Your part is the fixed half of an overload clutch in a toy gearbox. It turns with the crankshaft and is driven by a spring-loaded nylon gear, which must ride out of it at about 55 mN m in either direction.

Zero is the plane where the two halves touch.

- Shaft: 3 mm steel, knurled. A flat 0.4 mm deep begins at zero and runs on through your part to the shaft's end at 4.5 mm.
- Gear: its cup is 13.8 mm in diameter and surrounds you from 0 to 1.3 mm. Twelve radial ridges stand on its floor from radius 4.4 outward, 0.4 mm high, 0.6 mm wide on top, with 45° flanks.
- A crank's hub, 5.4 mm in diameter, ends at 1.9 mm. The case wall is at 2.0 mm and does not turn.

Grease is present. The line presses the part on by hand lever, with no time for measuring. Plan for 100,000 a year.

Nothing more than a grooved disc is needed: 13.2 mm in diameter, which leaves 0.3 mm inside the cup, and 1.8 mm thick, which stays 0.1 mm off the crank and 0.2 mm off the case wall. It is moulded in acetal, which slides well on the nylon gear when the clutch slips.

Twelve grooves across the face match the gear's ridges, with the same 45° flanks on both sides, so the slip torque does not depend on direction.

The bore is 2.98 mm with a flat. Flat and knurl carry the torque together; a slip test should confirm that the seat outlasts the clutch. The flat also marks the position: the disc slides on until it meets the step where the shaft becomes round. But that step bears on only 0.56 mm² of acetal, which yields at about 65 MPa, or 36 N, and a hand lever easily gives more. So the lever needs a hollow punch, 2.7 mm deep, which lands on the shaft's end just as the disc reaches zero; then the operator only presses to the stop.

The mould is fed at the rim. A gate scar on the back could scrape the case wall 0.2 mm away.

The part in CadQuery (millimetres):

```python
"""Clutch hub. A grooved disc, pressed on the crankshaft up to the end of the flat.
The plane where it touches the gear, zero in the brief, lies here at z = 4."""

import cadquery as cq

LEAD_IN = 0.3
KNURLED = 0.02
CRANKSHAFT_D = 3
CRANKSHAFT_FLAT = 0.4

OUTPUT_X = (3, 4, 5.3)
CLUTCH_HUB_X = 5.8  # its back, beside the case's wall
CLUTCH_R, CLUTCH_BAND, CLUTCH_TEETH, CLUTCH_LIFT, CLUTCH_LAND = 6.9, (4.4, 6.6), 12, 0.4, 0.6  # the cup, and its face teeth with both flanks at 45 degrees


def clutch_teeth(inside, outside):
    floor, top = OUTPUT_X[1], CLUTCH_LAND / 2
    foot = top + CLUTCH_LIFT + 0.2
    ridge = (
        cq.Workplane("YZ", origin=(inside, 0, 0))
        .polyline([(-top, floor + CLUTCH_LIFT), (-foot, floor - 0.2), (foot, floor - 0.2), (top, floor + CLUTCH_LIFT)])
        .close()
        .extrude(outside - inside)
    )
    return [ridge.rotate((0, 0, 0), (0, 0, 1), 360 * k / CLUTCH_TEETH) for k in range(CLUTCH_TEETH)]


def flatted_bore(mouth, end):
    """The cutter of a seat on the crankshaft's end, with its flat toward +y."""
    radius = (CRANKSHAFT_D - KNURLED) / 2
    flat = radius - CRANKSHAFT_FLAT
    beyond_flat = cq.Workplane("XY", origin=(0, flat, mouth - 1)).box(6, 3, end - mouth + 2, centered=(True, False, False))
    return (
        cq.Workplane("XZ")
        .polyline([
            (0, mouth - 0.2),
            (radius + LEAD_IN, mouth - 0.2),
            (radius + LEAD_IN, mouth),
            (radius, mouth + LEAD_IN),
            (radius, end),
            (0, end),
        ])
        .close()
        .revolve(360, (0, 0, 0), (0, 1, 0))
        .cut(beyond_flat)
    )


floor, rim = OUTPUT_X[1], CLUTCH_HUB_X
hub = cq.Workplane("XY", origin=(0, 0, floor)).circle(CLUTCH_BAND[1]).extrude(rim - floor)
for tooth in clutch_teeth(CLUTCH_BAND[0] - 0.2, CLUTCH_R):
    hub = hub.cut(tooth)
hub = hub.cut(flatted_bore(floor, rim + 1))

result = hub
```
